Needed: a surround that carries the mirror in the lid of a make-up tin. Depths are from the lid's rim, inward; the centre is the lid's, the front is −y.

- Glass 101 x 53.5 x 1.3 mm, centred, its face 1.35 mm deep. Show at least 85 x 45 mm and cover its cut edges.
- Two 4 mm foam pads on the back of the glass stick it to the lid's floor, 6.65 mm deep. They must be pressed on firmly.
- Two magnets, 15 x 2 x 4 mm, at x = ±37, y = −28.4, faces 1.35 mm deep. They pull outward with about 5 N in all.
- The lid's curled rim leaves 107.7 x 61.7 mm clear. At the front middle it bows in 3.2 mm over 45 mm. The curl can be caught from behind, 2 mm deep, except over the middle 65 mm of the rear, where the wall has no curl.
- Dark red, 200,000 a year.

I mould it in dark red HIPS with a 0.9 mm face. The window is 98 x 51.5 mm, so it covers the glass by 1.5 mm at the ends and 1 mm along the sides.

The front rail shrinks to 1.65 mm at the bow, too slender to resist the magnets through catches alone. The frame is therefore glued to the glass, which the pads hold. Short ribs locate the glass with 0.3 mm of play, and pairs of them form four glue pockets. The front pairs also flank the magnets.

A 0.9 mm skirt stiffens the rails. It ends 0.5 mm short of the lid's floor, so the pads touch first. It is left out over 30 mm at the front, where it would run into the glass.

Four barbs, 3 mm wide, reach 0.3 mm under the curl and keep the frame in place while the pads are pressed on. The rear two hook in first.

The model, in CadQuery:

```python
"""Mirror frame. Its visible face is at z = 0, 0.45 mm under the lid's rim, and +z points into the lid."""

import math
import cadquery as cq

LENGTH = 112.5
WIDTH = 66.5
CORNER_R = 8.5
LID_H = 7
TIN = 0.35  # the lid's sheet
CURL_R = 1.2
RECESS_DEPTH, RECESS_R, RECESS_BLEND = 3.2, 70, 12
INSET = 2 * CURL_R + 0.25
WALL = 0.9
RIB_DRAFT = 0.5
ROOT_R = 0.25
BARB_W, BARB_HOLD, BARB_TIP, BARB_H, BARB_SET = 3, 0.3, 0.4, 2, 0.1
BARB_FRONT_X, BARB_REAR_X, BARB_Y = 25, 46.5, WIDTH / 2 - 2 * CURL_R + BARB_HOLD
BARB_SINK = CURL_R + math.sqrt(CURL_R**2 - (CURL_R - BARB_HOLD) ** 2)  # under the rim, where a barb bears on the curl
SIGHT = (98, 51.5)
MIRROR, MIRROR_PLAY = (101, 53.5, 1.3), 0.3
SKIRT_GAP, RIB_H, RIB_Y = 30, 3, 15
PAD = (36, 45, 4)
SKIRT_PLAY = 0.5  # the skirt ends short of the lid's floor, so that the pads land first and can be pressed on
FRAME_H = WALL + MIRROR[2] + PAD[2] - SKIRT_PLAY
FRAME_SINK = LID_H - TIN - SKIRT_PLAY - FRAME_H
MAGNET = (15, 2, 4)
MAGNET_X = 37
MAGNET_PLAY = 0.15
POCKET_L = MAGNET[0] + 2 * MAGNET_PLAY


def outline(inset, z=0):
    """Plan of a rim with its thumb recess, moved in by inset."""
    x, y, r = LENGTH / 2 - inset, WIDTH / 2 - inset, CORNER_R - inset
    recess_y = RECESS_DEPTH - RECESS_R - WIDTH / 2
    blend_y = RECESS_BLEND - WIDTH / 2
    blend_x = math.sqrt((RECESS_R + RECESS_BLEND) ** 2 - (blend_y - recess_y) ** 2)
    # The recess meets its blends on the lines between their centres
    share = (RECESS_R + inset) / (RECESS_R + RECESS_BLEND)
    meet_x, meet_y = share * blend_x, recess_y + share * (blend_y - recess_y)
    return (
        cq.Workplane("XY", origin=(0, 0, z))
        .moveTo(-meet_x, meet_y)
        .threePointArc((0, recess_y + RECESS_R + inset), (meet_x, meet_y))
        .tangentArcPoint((blend_x, -y), relative=False)
        .lineTo(x - r, -y)
        .tangentArcPoint((x, r - y), relative=False)
        .lineTo(x, y - r)
        .tangentArcPoint((x - r, y), relative=False)
        .lineTo(r - x, y)
        .tangentArcPoint((-x, y - r), relative=False)
        .lineTo(-x, r - y)
        .tangentArcPoint((r - x, -y), relative=False)
        .lineTo(-blend_x, -y)
        .tangentArcPoint((-meet_x, meet_y), relative=False)
        .close()
    )


def barbs():
    """The four barbs of a moulding; they bear on the curl at z = 0 and lead in from +z."""
    back, front = WIDTH / 2 - INSET - WALL + BARB_SET, WIDTH / 2 - INSET - BARB_SET
    corners = ((back, 0), (BARB_Y, 0), (BARB_Y, BARB_TIP), (front, BARB_H), (back, BARB_H))
    catches = cq.Workplane("XY")
    for side, x in ((-1, BARB_FRONT_X), (1, BARB_REAR_X)):
        barb = (
            cq.Workplane("YZ")
            .polyline([(side * y, z) for y, z in corners])
            .close()
            .extrude(BARB_W / 2, both=True)
        )
        catches = catches.union(barb.translate((-x, 0, 0))).union(barb.translate((x, 0, 0)))
    return catches


back = cq.Workplane("XY", origin=(0, 0, WALL))

# The skirt stiffens the rails and is open behind the recess
frame = (
    outline(INSET)
    .extrude(WALL)
    .union(outline(INSET, WALL).extrude(FRAME_H - WALL, taper=RIB_DRAFT))
    .cut(outline(INSET + WALL, WALL).extrude(FRAME_H, taper=-RIB_DRAFT))
    .faces("|Z")
    .faces(">Z[1]")
    .edges()
    .fillet(ROOT_R)
)
frame = frame.cut(
    back.center(0, -WIDTH / 2).rect(SKIRT_GAP, WIDTH).extrude(FRAME_H, taper=-RIB_DRAFT)
)

# Ribs locate the glass; the front and rear pairs form four pockets for its glue, and the front ones flank the magnets
glass_x, glass_y = (size / 2 + MIRROR_PLAY for size in MIRROR[:2])
root_x, root_y = (size / 2 - INSET - WALL / 2 for size in (LENGTH, WIDTH))
for x in (MAGNET_X - (POCKET_L + WALL) / 2, MAGNET_X + (POCKET_L + WALL) / 2):
    frame = frame.union(
        back.rarray(2 * x, glass_y + root_y, 2, 2)
        .rect(WALL, root_y - glass_y)
        .extrude(RIB_H, taper=RIB_DRAFT)
    )
frame = frame.union(
    back.rarray(glass_x + root_x, 2 * RIB_Y, 2, 2)
    .rect(root_x - glass_x, WALL)
    .extrude(RIB_H, taper=RIB_DRAFT)
)

frame = frame.union(barbs().translate((0, 0, BARB_SINK - FRAME_SINK)))
frame = frame.cut(cq.Workplane("XY").rect(*SIGHT).extrude(WALL))

result = frame
```
